With the air off, a 0.31 kg piston must stay at the rear of its cylinder, so a ring magnet in its back, 44 mm outside, 36 mm inside and 4 mm thick, needs something to pull on, with some 30 N. The place for it is the aluminium end plate, in a round recess 44.4 mm wide, where an air hole reaches out to 17.25 mm from the axis and must stay open. Measured from that plate, the magnet's face rests at 1.7 mm and can come to 1.4 mm when a rubber stop is squeezed, and the two must never touch; expect compressed air with some moisture, 5 to 70 °C, and 1,200 pieces a year.

The pull depends on soft steel close to the magnet, over its whole face. So the ring copies the magnet, 44 mm outside and 36 mm inside. Its inner edge lies 18 mm from the axis and leaves the air hole clear.

Thickness is a trade between pull and contact. At 1.21 mm the gap at rest is 0.49 mm, and 0.19 mm is left when the stop is fully squeezed, so the brittle magnet is never struck.

Mild steel S235 is magnetically soft and lets go when air drives the piston forward. A flat ring in this number is quickest to laser cut, with no tool to pay for. Tumbling takes off the burr, which would otherwise use up the gap, and zinc plating protects it from moisture. It is bonded to the plate, with 0.2 mm of room round its rim.

The part in CadQuery (millimetres):

```python
"""Keeper."""

import cadquery as cq

LATCH = (36, 44)  # of the ring magnet and its keeper
KEEPER_T = 1.21

result = (
    cq.Workplane("XY")
    .circle(LATCH[1] / 2)
    .circle(LATCH[0] / 2)
    .extrude(KEEPER_T)
)
```
